- First gear of a robot's base axis, carried on the servomotor's shaft.
- Datum: motor flange. The shaft is 36 mm long, with a shoulder 35 mm across 5 mm out, a 20-tooth spline of module 1.5 from there to its end, and an M10 thread in the end.
- Mating wheel: module 2.5, 103 teeth, 25 mm wide, lying 35 to 60 mm from the flange, 155 mm between centres.
- Motor and pinion go in together through a 64 mm hole.
- Fixing: M10 screw with a 16 mm head on a washer 32 mm across and 6 mm thick.
- Torque 30 N m, 75 N m at peak, both ways; up to 5,230 rpm, in oil.
- No gear grinder is available.
- 1,500 a year.

The centre distance gives the tooth count: 2 x 155 / 2.5 - 103 = 21. The tips are then 57.5 mm across and pass the 64 mm hole.

At peak the teeth carry 75 / 0.02625 = 2.9 kN, about 140 MPa in bending over 25 mm. Case-hardened 16MnCr5 bears that easily. At 14 m/s the flanks matter more, so after hobbing and hardening they are superfinished, and each tooth is thinned by 0.12 mm to take up distortion.

The wheel lies almost wholly beyond the shaft's end, so the pinion is 56 mm long: a plain hub of 28 mm, then 28 mm of teeth that overlap the wheel on both sides. The hub is 44 mm across, below the tooth roots at 46.25, so the hob runs out freely.

A broached spline fills the first 32 mm. Beyond it the bore opens to 33 mm and hides washer and screw head inside the toothed part, with 6.6 mm of wall left under the roots.

CAD program (FreeCAD, mm):

```python
"""A1 pinion. The hub's end, on z = 0, stands on the shaft's shoulder, 5 mm from the motor flange; z points away from the motor."""

import FreeCAD as App
import Part
from FreeCAD import Vector
import math

TIP_CLEARANCE = 0.6  # of a spline socket, on the diameter
# gears: module, teeth, backlash, addendum
MAIN_SOCKET = (1.5, 20, 0, 0.6)
MAIN_MOTOR_SHAFT = 36
A1_PINION = (2.5, 21, 0.12, 1)
A1_PINION_HUB = 28
A1_PINION_L = 56


def stepped(z, *steps, edge=0.5, way=1):
    """The outline (radius, z) of a shaft from z upward, by (diameter, length), with its edges chamfered; way -1 gives a bore."""
    points = []
    for k, (d, length) in enumerate(steps):
        before, after = (min(edge, way * (d - steps[n][0]) / 2) if 0 <= n < len(steps) else edge for n in (k - 1, k + 1))
        points += [(d / 2 - way * before, z), (d / 2, z + before)] if before > 0 else [(d / 2, z)]
        z += length
        points += [(d / 2, z - after), (d / 2 - way * after, z)] if after > 0 else [(d / 2, z)]
    return points


def hollow(z, *steps):
    return stepped(z, *steps, way=-1)


def turn(outside, inside):
    """Revolves a round piece about z."""
    points = [Vector(r, 0, z) for r, z in outside + inside[::-1]]
    half = Part.Face(Part.makePolygon(points + points[:1]))
    return half.revolve(Vector(0, 0, 0), Vector(0, 0, 1), 360)


def tip_d(gear):
    module, teeth, backlash, addendum = gear
    return module * (teeth + 2 * addendum)


def half_tooth(gear, pitch_r, r):
    """Half the angle that a 20 degree involute tooth takes at radius r."""
    def involute(radius):
        angle = math.acos(min(1, pitch_r * math.cos(math.radians(20)) / radius))
        return math.tan(angle) - angle
    module, teeth, backlash, addendum = gear
    return (math.pi * module / 2 - backlash) / (2 * pitch_r) + involute(pitch_r) - involute(r)


def toothed(gear, tip, start, end):
    """A spur gear from start to end, with a tooth on +x."""
    module, teeth, backlash, addendum = gear
    pitch_r = module * teeth / 2
    root = pitch_r - 1.25 * module
    foot = pitch_r * math.cos(math.radians(20))
    middle = foot + (tip / 2 - foot) * 0.45
    step = 2 * math.pi / teeth

    def at(r, side, tooth):
        angle = tooth * step + side * half_tooth(gear, pitch_r, r)
        return Vector(r * math.cos(angle), r * math.sin(angle), start)

    edges = []
    for k in range(teeth):
        edges += [
            Part.makeLine(at(root, -1, k), at(foot, -1, k)),
            Part.Arc(at(foot, -1, k), at(middle, -1, k), at(tip / 2, -1, k)).toShape(),
            Part.Arc(at(tip / 2, -1, k), at(tip / 2, 0, k), at(tip / 2, 1, k)).toShape(),
            Part.Arc(at(tip / 2, 1, k), at(middle, 1, k), at(foot, 1, k)).toShape(),
            Part.makeLine(at(foot, 1, k), at(root, 1, k)),
            Part.makeLine(at(root, 1, k), at(root, -1, k + 1)),
        ]
    return Part.Face(Part.Wire(edges)).extrude(Vector(0, 0, end - start))


def cut_teeth(shape, gear, start, end):
    gaps = Part.makeCylinder(tip_d(gear) / 2 + 1, end - start, Vector(0, 0, start))
    gaps = gaps.cut(toothed(gear, tip_d(gear) + 0.2, start, end))
    return shape.cut(gaps)


def cut_spline_socket(shape, gear, start, end):
    return shape.cut(toothed(gear, tip_d(gear) + TIP_CLEARANCE, start, end))


pinion = turn(
    stepped(0, (44, A1_PINION_HUB), (tip_d(A1_PINION), A1_PINION_L - A1_PINION_HUB)),
    hollow(0, (27.5, MAIN_MOTOR_SHAFT - 4), (33, A1_PINION_L - MAIN_MOTOR_SHAFT + 4)),
)
pinion = cut_teeth(pinion, A1_PINION, A1_PINION_HUB, A1_PINION_L)
pinion = cut_spline_socket(pinion, MAIN_SOCKET, 0, A1_PINION_L)

result = pinion.removeSplitter()
Part.show(result)
```
